Design the deck of a 1.7 m survey boat; 40 a year, outdoors. Datum: bow tip at the rim, x aft, y starboard, mm.

- Rim half-widths: 54 at x 83, 128 at 276, 177 at 475, 200 from 820 to 1400, 192 at 1640; transom at 1700. The hull's lip stands inside the rim, in adhesive 13 high.
- Flat top 63 above the rim.
- Round cover, 320 across, at x 640: 8 mm stud sleeves at ±104, ±104; a 262 mm shelf passes through.
- Lid, 586 x 336, at x 1100: sleeves at ±283, ±55 and ±144, ±157.5; its gasket's inner edge is 550 x 300. Trays drop straight in over x 860 to 1342, y ±118.
- Lidar post at x 403: M5 at ±18, ±28; 38 N m.
- Handle: M5 at 1411, ±56; 260 N up.
- Stem holes: 22.3 at (1452, -105); 19.2 at (1478, -62); 12.2 at (1470, 60) and (1480, -25); 10.2 at (787, 100).

One watertight skin, curved both ways, at 40 a year suits vacuum forming: ASA sheet drawn into a hollow tool, 3 mm in the wall, then trimmed and pierced on a router. ASA stands sunlight without paint.

The skirt leans in all round so that it leaves the tool, and it drops over the hull's lip. Knuckle, ledge and shoulder are rounded, because sheet thins at sharp corners.

The round opening is 268 mm, 3 mm a side more than the shelf. The hatch opening is 490 x 240 mm, just over what must drop through. A coaming 8 mm high with 45 degree flanks surrounds it, so water lying on deck doesn't run in when the lid is off. Its foot, with the blend, is 538 x 288 mm, inside the lid's gasket, which therefore lands on the flat.

Sleeve holes are 8.3 mm, so the studs' preload passes through the steel and not the sheet. The post's and handle's loads need plates or frames underneath; 3 mm of ASA alone would flex.

The part in build123d (millimetres):

```python
"""Deck."""

import functools
import math
from build123d import *

WALL = 3
DECK_HEIGHT = 63  # sheer to the deck's flat
LINES = [
    # sheer            knuckle   ledge     shoulder  deck flat    gunwale                    chine             bottom flat
    ((0, 0, 0),        (1, 17),  (15, 20), (22, 28), (358, 0),    (8.5, 10, 19, 20, 10),     (92, 0, 85),      (270, 0)),
    ((4, 11, 12),      (1, 17),  (15, 20), (22, 28), (359, 16),   (10, 11.5, 20, 21, 10),    (94, 6, 85),      (271, 3)),
    ((14, 20, 23),     (1, 17),  (15, 20), (22, 28), (361, 31),   (10.5, 12, 22, 23, 10),    (100, 11, 85),    (274, 6)),
    ((33, 30, 35),     (2, 18),  (16, 21), (22, 29), (367, 44),   (10, 12, 21, 22, 11),      (113, 18, 85),    (281, 9)),
    ((83, 54, 55),     (3, 19),  (18, 21), (23, 31), (387, 57),   (9, 11.5, 20, 21, 12),     (148, 34, 84),    (302, 14)),
    ((156, 85, 67),    (4, 21),  (19, 23), (24, 34), (415, 69),   (9, 12, 20, 21, 14),       (205, 58, 82),    (340, 21)),
    ((276, 128, 72),   (5, 24),  (20, 26), (25, 38), (460, 93),   (9, 12.5, 21, 22, 15),     (307, 94, 79),    (410, 30)),
    ((400, 162, 77),   (6, 27),  (21, 30), (26, 46), (508, 122),  (9, 13, 21, 23, 15),       (418, 123, 76),   (490, 39)),
    ((475, 177, 80),   (8, 30),  (21, 34), (25, 54), (541, 139),  (9, 13.5, 22, 24, 15),     (486, 136, 75),   (545, 45)),
    ((520, 184, 82),   (10, 35), (19, 40), (24, 59), (564, 149),  (9, 14, 22, 24, 15),       (528, 142, 75),   (580, 49)),
    ((560, 189, 84),   (14, 42), (17, 49), (23, 61), (588, 156),  (9, 14.5, 23, 25, 15),     (566, 147, 75),   (612, 52)),
    ((610, 193, 86),   (9, 29),  (13, 39), (22, 63), (625, 161),  (9, 14.5, 23, 25, 15),     (613, 151, 75),   (652, 57)),
    ((665, 196, 88),   (4, 15),  (8, 24),  (22, 63), (672, 164),  (9, 14.5, 23, 26, 15),     (667, 154, 75),   (698, 62)),
    ((730, 198, 89),   (1, 9),   (6, 16),  (23, 63), (733, 165),  (9, 16, 23, 26, 15),       (731, 157, 76),   (752, 68)),
    ((820, 200, 90),   (0.5, 7), (8, 13),  (24, 63), (820, 166),  (9.5, 19.5, 26, 28, 15),   (820, 160, 77),   (830, 76)),
    ((950, 200, 90),   (0.5, 7), (8, 13),  (24, 63), (950, 166),  (9.5, 19.5, 26, 28, 15),   (950, 160, 80),   (950, 89)),
    ((1120, 200, 90),  (0.5, 7), (8, 13),  (24, 63), (1120, 166), (9.5, 19.5, 26, 28, 15),   (1120, 160, 84),  (1120, 108)),
    ((1280, 200, 90),  (0.5, 7), (8, 13),  (24, 63), (1280, 166), (9.5, 19.5, 26, 28, 15),   (1280, 160, 89),  (1280, 126)),
    ((1400, 200, 90),  (0.5, 7), (8, 13),  (24, 61), (1385, 165), (9.5, 19.5, 26, 28, 15),   (1400, 160, 93),  (1400, 136)),
    ((1500, 198, 92),  (0.5, 7), (8, 13),  (21, 51), (1440, 152), (9.5, 19.5, 26, 28, 15),   (1499, 159, 96),  (1500, 138)),
    ((1590, 195, 93),  (0.5, 7), (8, 13),  (17, 38), (1470, 130), (9.5, 19.5, 26, 27, 15),   (1586, 158, 98),  (1580, 137)),
    ((1640, 192, 98),  (0.5, 7), (8, 13),  (14, 30), (1482, 113), (9.5, 19.5, 26, 27, 15),   (1627, 156, 99),  (1615, 134)),
    ((1668, 186, 115), (0.5, 7), (8, 13),  (13, 26), (1488, 101), (9.5, 19.5, 26, 27, 15),   (1647, 151, 100), (1631, 129)),
    ((1689, 170, 140), (0.5, 7), (8, 13),  (12, 24), (1492, 90),  (9.5, 19.5, 26, 27, 15),   (1660, 140, 100), (1643, 119)),
    ((1698, 145, 168), (0.5, 7), (8, 13),  (12, 24), (1495, 76),  (9.5, 19.5, 26, 27, 15),   (1665, 121, 100), (1648, 103)),
    ((1700, 90, 180),  (0.5, 7), (8, 13),  (12, 25), (1499, 47),  (9.5, 19.5, 26, 27, 15),   (1666, 76, 100),  (1649, 65)),
    ((1700, 0, 180),   (0.5, 7), (8, 13),  (12, 26), (1500, 0),   (9.5, 19.5, 26, 27, 15),   (1666, 0, 100),   (1649, 0)),
]
CAMBER = 0.18  # fullness of the deck between shoulder and flat
DECK_BLENDS = (6, 5, 7)  # how far knuckle, ledge root and shoulder are rounded back
SHOULDER_RUN_OUT = 16  # onto the foredeck
FULLNESS, LEDGE_ROOT, CREST = 1.1, range(5, 6), range(1, 7)  # the sheet stays thicker along these lines of deck and hull, where it meets the tool first
CLEAR = {3: 3.4, 4: 4.5, 5: 5.5, 6: 6.6}
COVER_SLEEVE_HOLE = 8.3
LIDAR_X = 403
POST_BOLTS = [(x, y) for x in (-18, 18) for y in (-28, 28)]
LIDAR_SOCKET_AT = (787, 100)
LIDAR_SOCKET_HOLE = 10.2
PLATE_X = 640
PLATE_OPENING = 268  # the shelf lifts out through it
PLATE_STUDS = [(x, y) for x in (-104, 104) for y in (-104, 104)]
GLAND_HOLE = 12.2
LID_X = 1100
LID_STUDS = [*((x, y) for x in (-283, 283) for y in (-55, 55)), *((x, y) for x in (-144, 144) for y in (-157.5, 157.5))]
COAMING = (530, 280, 36)  # length, width and corner at its foot
COAMING_H, COAMING_BLEND = 8, 10
HATCH_OPENING = (490, 240, 20)
HANDLE_X = 1411
HANDLE_SPAN = 112
HANDLE_FEET = [(0, -HANDLE_SPAN / 2), (0, HANDLE_SPAN / 2)]
STOP_AT = (1452, -105)
STOP_HOLE = 22.3
SWITCH_AT = (1478, -62)
SWITCH_HOLE = 19.2
VENT_AT = (1470, 60)
AERIAL_AT = (1480, -25)
UP = Vector(0, 0, 1)


def inboard(station, inset, z):
    x, y, heading = station
    return Vector(x + inset * math.cos(math.radians(heading)), y - inset * math.sin(math.radians(heading)), z)


def blended(corners, blends, run_out=0):
    """A section through its corners as (point, direction): the start, then three for each rounded corner. The last may run out further."""
    section = [(corners[0], (corners[1] - corners[0]).normalized())]
    for a, b, c, blend in zip(corners, corners[1:], corners[2:], blends):
        u, v = (b - a).normalized(), (c - b).normalized()
        back = min(blend, 0.45 * (b - a).length, 0.45 * (c - b).length if c != corners[-1] else blend)
        ahead = max(back, min(run_out, (c - b).length / 3)) if c == corners[-1] else back
        section += [(b - u * back, u), (b + (v * ahead - u * back) / 4, (u * back + v * ahead).normalized()), (b + v * ahead, v)]
    return section


def deck_section(row):
    """Skirt, ledge, riser and camber, with z = 0 at the rim."""
    station, knuckle, ledge, shoulder, flat = row[:5]
    corners = [inboard(station, *p) for p in ((0, 0), knuckle, ledge, shoulder)]
    edge = Vector(*flat, DECK_HEIGHT)
    section = blended([*corners, edge + UP * (edge - corners[-1]).Z], DECK_BLENDS, SHOULDER_RUN_OUT)
    run = edge - section[-1][0]
    return [*section, (edge - run / 2 + UP * (run.Z * CAMBER), run.normalized()), (edge, Vector(run.X, run.Y, 0).normalized())]


def slopes(points, steps):
    """The run of a line at each station; it crosses the centre plane square."""
    inner = [((c - b) * (h / k) + (b - a) * (k / h)) / (h + k) for a, b, c, h, k in zip(points, points[1:], points[2:], steps, steps[1:])]
    return [Vector(0, points[1].Y / steps[0], 0), *inner, Vector(0, -points[-2].Y / steps[-1], 0)]


@functools.cache
def lines_of(section, wall=0):
    """The starboard half of each line of a shell, as one cubic from station to station; with a wall, those of its inner side."""
    steps, lines = [math.dist(a[0][:2], b[0][:2]) for a, b in zip(LINES, LINES[1:])], []
    for line in zip(*map(section, LINES)):
        points, ways = zip(*line)
        thick = wall * FULLNESS if len(lines) in (LEDGE_ROOT if section is deck_section else CREST) else wall
        points = [p + run.cross(way).normalized() * thick for p, way, run in zip(points, ways, slopes(points, steps))]
        if not lines:  # skirt and lip are trimmed level
            points = [p - way * (p.Z / way.Z) for p, way in zip(points, ways)]
        runs = slopes(points, steps)
        lines.append([[a, a + u * (step / 3), b - v * (step / 3), b] for a, b, u, v, step in zip(points, points[1:], runs, runs[1:], steps)])
    return lines


def strip(*lines):
    """The surface lofted through two or three lines, on both sides of the boat."""
    if len(lines) == 3:
        lines = lines[0], [[2 * m - (a + b) / 2 for a, m, b in zip(*spans)] for spans in zip(*lines)], lines[2]
    side = [Face.make_bezier_surface(list(spans)) for spans in zip(*lines)]
    return [*side, *(face.mirror(Plane.XZ) for face in side)]


def edges_of(line):
    return [Edge.make_bezier(*span) for span in line]


def flat_face(*lines):
    outline, *holes = (Wire([*half, *(edge.mirror(Plane.XZ) for edge in half)]) for half in map(edges_of, lines))
    return Face(outline, holes)


def deck_skin(wall=0):
    r = lines_of(deck_section, wall)
    return [*(face for a, b in ((0, 1), (1, 3), (3, 4), (4, 6), (6, 7), (7, 9), (9, 11)) for face in strip(*r[a:b + 1])), flat_face(r[-1])]


def closed(faces):
    solid = Solid(Shell(faces))
    return solid if solid.volume > 0 else Solid(solid.wrapped.Reversed())


def shifted(points, x, y=0):
    return [(x + u, y + v) for u, v in points]


DECK_STUDS = [*shifted(PLATE_STUDS, PLATE_X), *shifted(LID_STUDS, LID_X)]
DECK_HOLES = [*((p, COVER_SLEEVE_HOLE) for p in DECK_STUDS), *((p, CLEAR[5]) for p in (*shifted(POST_BOLTS, LIDAR_X), *shifted(HANDLE_FEET, HANDLE_X))),
              (STOP_AT, STOP_HOLE), (SWITCH_AT, SWITCH_HOLE), (VENT_AT, GLAND_HOLE), (AERIAL_AT, GLAND_HOLE), (LIDAR_SOCKET_AT, LIDAR_SOCKET_HOLE)]


def deck_form(wall=0):
    """The deck with its coaming as one solid; with a wall, the room under it."""
    lofted = closed([*deck_skin(wall), flat_face(lines_of(deck_section, wall)[0])])
    length, width, corner = COAMING
    inset, top = wall * math.tan(math.radians(22.5)), DECK_HEIGHT - wall
    with BuildPart() as form:
        add(lofted)
        with BuildSketch(Plane.XY.offset(top)):
            with Locations((LID_X, 0)):
                RectangleRounded(length - 2 * inset, width - 2 * inset, corner - inset)
        extrude(amount=COAMING_H, taper=45)
        crown = form.faces().filter_by(Plane.XY).sort_by(Axis.Z)
        fillet(crown[-2].inner_wires()[0].edges(), COAMING_BLEND + wall)
        fillet(form.faces().filter_by(Plane.XY).sort_by(Axis.Z)[-1].edges(), COAMING_BLEND - wall)
    return form.part


outer, inner = (deck_form(wall).faces().sort_by(Axis.Z)[1:] for wall in (0, WALL))
shell = closed([*outer, flat_face(lines_of(deck_section)[0], lines_of(deck_section, WALL)[0]), *inner])
with BuildPart() as deck:
    add(shell)
    with BuildSketch(Plane.XY.offset(DECK_HEIGHT - WALL - 1)):
        with Locations((LID_X, 0)):
            RectangleRounded(*HATCH_OPENING)
        for at, d in (((PLATE_X, 0), PLATE_OPENING), *DECK_HOLES):
            with Locations(at):
                Circle(d / 2)
    extrude(amount=COAMING_H + WALL + 2, mode=Mode.SUBTRACT)

result = deck.part
```
